At the shoulder of a robot arm a 28 mm cable bundle crosses the joint in a free loop. Design the guard that stands outside it, so that nobody snags the loop and it cannot swing out.

Datum: the robot's floor axis at floor level, x forward, y sideways, z up. The shoulder axis runs along y at x=150, z=565. The loop rises from about x=10, z=379 through x=165, z=520, and its outside reaches y=222.

The guard can be fixed only to a flat face at y=236, which has four M8 threads, 12 deep, at x=−56 and −24, z=335 and 408. The swinging arm stays below y=215 within 330 mm of the shoulder axis; beyond that radius its cover stands further out, so keep inside it wherever the arm swings. It swings from 90° back to 135° forward of upright, and meets its stops 2° further each way.

Allow for a push of 200 N at the far edge. Coolant splashes it. Quantity: 1,500 a year.

All four screws sit at one end, so the guard is a cantilever about 300 mm long. A flat plate 8 mm thick would be as strong, but it would have to be 12 mm thick throughout to be as stiff. I use a shallow tray instead: a 7 mm floor with a rim 10 mm wide, 19 mm deep overall. Across its root, about 180 mm wide, the section modulus is about 1,900 mm³, so 200 N × 300 mm gives 32 MPa.

Sand-cast aluminium A356 gives floor, rim and solid foot in one piece. The smooth side faces the cables at y=237, 15 mm clear of the loop, and the rim points away from them.

The foot stands 1 mm proud, so only that patch is milled. The M8 heads sit in 15 mm counterbores with 11 mm of metal beneath them, and do not stand out. The two outer corners have 85 mm radii, so that nothing catches on them.

The part in CadQuery (millimetres):

```python
"""Cable guard. The origin lies on the shoulder axis at the robot's y=236, in the plane of the foot's face; x runs forward, y up, and z toward the arm (the robot's -y)."""

import math
import cadquery as cq

J2_FORWARD, J2_HEIGHT = 150, 565
DRAFT = 1.5
SLOPE = math.tan(math.radians(DRAFT))
CLEARANCE = {3: 3.4, 4: 4.5, 5: 5.5, 6: 6.6, 8: 9, 10: 11, 12: 13.5, 16: 17.5}

GUARD_CORNERS, GUARD_THICK = [(-75, 315, 12), (70, 315, 30), (285, 545, 85), (150, 715, 85), (-75, 425, 30)], 20
GUARD_SCREWS = [(x, z) for x in (-56, -24) for z in (335, 408)]


def outline(corners, at, inset=0):
    """A wire of straight sides and round corners (a, b, radius), anticlockwise and convex, whose sides are moved in."""
    points = [cq.Vector(a, b, at) for a, b, _ in corners]
    arcs = []
    for k, (tip, (_, _, radius)) in enumerate(zip(points, corners)):
        before = (tip - points[k - 1]).normalized()
        after = (points[(k + 1) % len(points)] - tip).normalized()
        inward, half = (after - before).normalized(), before.getAngle(after) / 2
        tip, radius = tip + inward * (inset / math.cos(half)), radius - inset
        leg = radius * math.tan(half)
        arcs.append((tip - before * leg, tip + inward * (radius * (1 / math.cos(half) - 1)), tip + after * leg))
    edges = []
    for k, (start, middle, end) in enumerate(arcs):
        edges.append(cq.Edge.makeLine(arcs[k - 1][2], start))
        edges.append(cq.Edge.makeThreePointArc(start, middle, end))
    return cq.Wire.assembleEdges(edges)


def prism(corners, low, high):
    """An outline raised along z, with draft away from its low end."""
    wires = [outline(corners, low), outline(corners, high, (high - low) * SLOPE)]
    return cq.Workplane(obj=cq.Solid.makeLoft(wires, True))


def shifted(points, by):
    return [(point[0] + by[0], point[1] + by[1], *point[2:]) for point in points]


def cable_guard_casting():
    by = (-J2_FORWARD, -J2_HEIGHT)
    guard = prism(shifted(GUARD_CORNERS, by), -GUARD_THICK, -1).faces(">Z").edges().fillet(4)
    foot = [(-68, 322, 8), (-12, 322, 8), (-12, 421, 8), (-68, 421, 8)]
    dish = [(2, 325, 10), (66, 325, 20), (272, 545, 75), (150, 698, 75), (2, 508, 20)]
    hollow = prism(shifted(dish, by), -GUARD_THICK - 1, -8).faces(">Z").edges().fillet(4)
    return guard.union(prism(shifted(foot, by), -3, 0)).cut(hollow)


def make_cable_guard():
    screws = shifted(GUARD_SCREWS, (-J2_FORWARD, -J2_HEIGHT))
    back = cq.Workplane("XY", origin=(0, 0, -GUARD_THICK))
    holes = back.pushPoints(screws).circle(CLEARANCE[8] / 2).extrude(GUARD_THICK + 3)
    heads = back.pushPoints(screws).circle(15 / 2).extrude(GUARD_THICK - 11)
    return cable_guard_casting().cut(holes).cut(heads)


result = make_cable_guard()
```
